A removable door closes the fuel bay of an unmanned aircraft toward its cabin, keeps petrol and vapour in, and holds the tank against sliding forward. From the middle of the opening's lower edge, the opening is 245 mm wide and 180.5 mm tall, with corner radii of 13.5 mm below and 43.5 mm above; ten M4 nuts wait at 45 mm each side, 7.5 mm below and 189.5 mm above that edge, and at 131.5 mm each side, 15, 81 and 147 mm up, behind a soft seal that needs even pressure. Two foam pads, 20 mm wide and 110 mm tall, bear on the door 62 mm each side at 81 mm up with 100 N each in a 2 g surge, a valve lead in an 11 mm grommet for 3 mm plate passes 30 mm to port at 171.5 mm up, the cabin floor lies 16 mm below the edge, and 40 doors are needed a year.

The door has to stay flat on its seal and push back on the tank. I cut it by laser from birch plywood, as a 3 mm plate, which also suits the grommet, and a 6 mm layer on its cabin face, glue the two together with epoxy and seal them with petrol-proof varnish.

The outline is 278 x 211.5 mm. It overlaps the opening by 16.5 mm at the sides and top, enough for a row of screws and the seal. Below, the overlap is 14.5 mm, so the edge stays 1.5 mm clear of the floor. The upper corners are rounded to 60 mm, which keeps the overlap even.

Each pad pushes 69.5 mm inside the side screws. Leaving out the help of the upper and lower screws, 100 N x 69.5 mm / (211 x 3² / 6) gives 22 MPa in the plate alone, which birch plywood carries along its outer grain but not across it, so that grain must run from side to side. But the plate alone doesn't stay flat: by the same reckoning, with 16,000 MPa along the grain, it bows 100 N x 69.5 mm x (3 x 263² - 4 x 69.5²) / (24 x 16,000 MPa x 211 x 3³ / 12) = 7 mm. So the 6 mm layer, with its outer grain the same way, covers the cabin face from 7 mm above the opening's lower edge upward. Any lower, it would stop the battery tray, which slides to 1 mm from the plate and reaches 4.5 mm above that edge. A 25 mm hole in the layer leaves the grommet its 3 mm plate, and 9 mm holes let the heads of the upper eight screws bear on the plate, so that all ten screws are of one length. At 9,000 MPa for the 9 mm together, over the layer's height of 190 mm, the bow falls to 100 N x 69.5 mm x (3 x 263² - 4 x 69.5²) / (24 x 9,000 MPa x 190 x 9³ / 12) = 0.52 mm, about half of the 1 mm by which the seal is squeezed. All ten 4.5 mm holes face the cabin, where a straight driver reaches the upper eight. The lower two lie only 8.5 mm above the floor, which a driver's handle would strike, so they take a ball-ended key held at a slant.

The model, in CadQuery:

```python
"""Tank door of the fuel bay's well, its plate from x = 0 aft and its second layer from x = 0 ahead; y runs to starboard and z up, with the middle of the opening's lower edge at y = 0, z = 434."""

import cadquery as cq

BOND = 0.1
THICK_PLY = 6
WEB = 3
WAY_D = 11
SIDES = (1, -1)
FLOOR_Z = 412
TANK_Z = (437, 593)
WELL_W, WELL_Z, WELL_R = 248, (FLOOR_Z + THICK_PLY + BOND, 616), (15, 45)  # corners: below, above
BARB_Z = 12.5
DOOR_LAND = 15
DOOR_SILL = 434
VALVE_WAY_Y = -30
LAYER_T, LAYER_LOW, LAYER_WAY_D, HEAD_WAY_D = 6, DOOR_SILL + 7, 25, 9  # second layer: thickness, lower edge clear of the battery tray, holes round the grommet and the screws' heads


def well_section(grown, low, thickness):
    """A plate with the well's outline and so much more all round, from the height low up, with its upper corners rounded."""
    top = WELL_Z[1] + grown
    return (
        cq.Workplane("YZ")
        .moveTo(0, (low + top) / 2)
        .rect(WELL_W + 2 * grown, top - low)
        .extrude(thickness)
        .edges("|X")
        .edges(">Z")
        .fillet(WELL_R[1] + grown)
    )


def door_screws():
    """Round the front bulkhead's opening: (y, z)."""
    out, middle = DOOR_LAND / 2, sum(TANK_Z) / 2
    rows = [(side * 45, z) for side in SIDES for z in (DOOR_SILL - out, WELL_Z[1] + out)]
    return rows + [(side * (WELL_W / 2 + out), middle + z) for side in SIDES for z in (-66, 0, 66)]


def valve_way():
    """y and z of the door's grommet for the fuel valve's lead."""
    return VALVE_WAY_Y, TANK_Z[1] + BARB_Z


def holes(points, diameter, thickness):
    return cq.Workplane("YZ").pushPoints(points).circle(diameter / 2).extrude(thickness)


thickness = WEB

plate = (
    well_section(DOOR_LAND, DOOR_SILL - DOOR_LAND + 0.5, thickness)
    .edges("|X")
    .edges("<Z")
    .fillet(WELL_R[0] + BOND)
    .cut(holes([valve_way()], WAY_D, thickness))
    .cut(holes(door_screws(), 4.5, thickness))
)

# The second layer, glued on the cabin face, keeps the door flat on its seal
layer = (
    well_section(DOOR_LAND, LAYER_LOW, -LAYER_T)
    .cut(holes([valve_way()], LAYER_WAY_D, -LAYER_T))
    .cut(holes([(y, z) for y, z in door_screws() if z > LAYER_LOW], HEAD_WAY_D, -LAYER_T))
)

result = plate.union(layer)
```
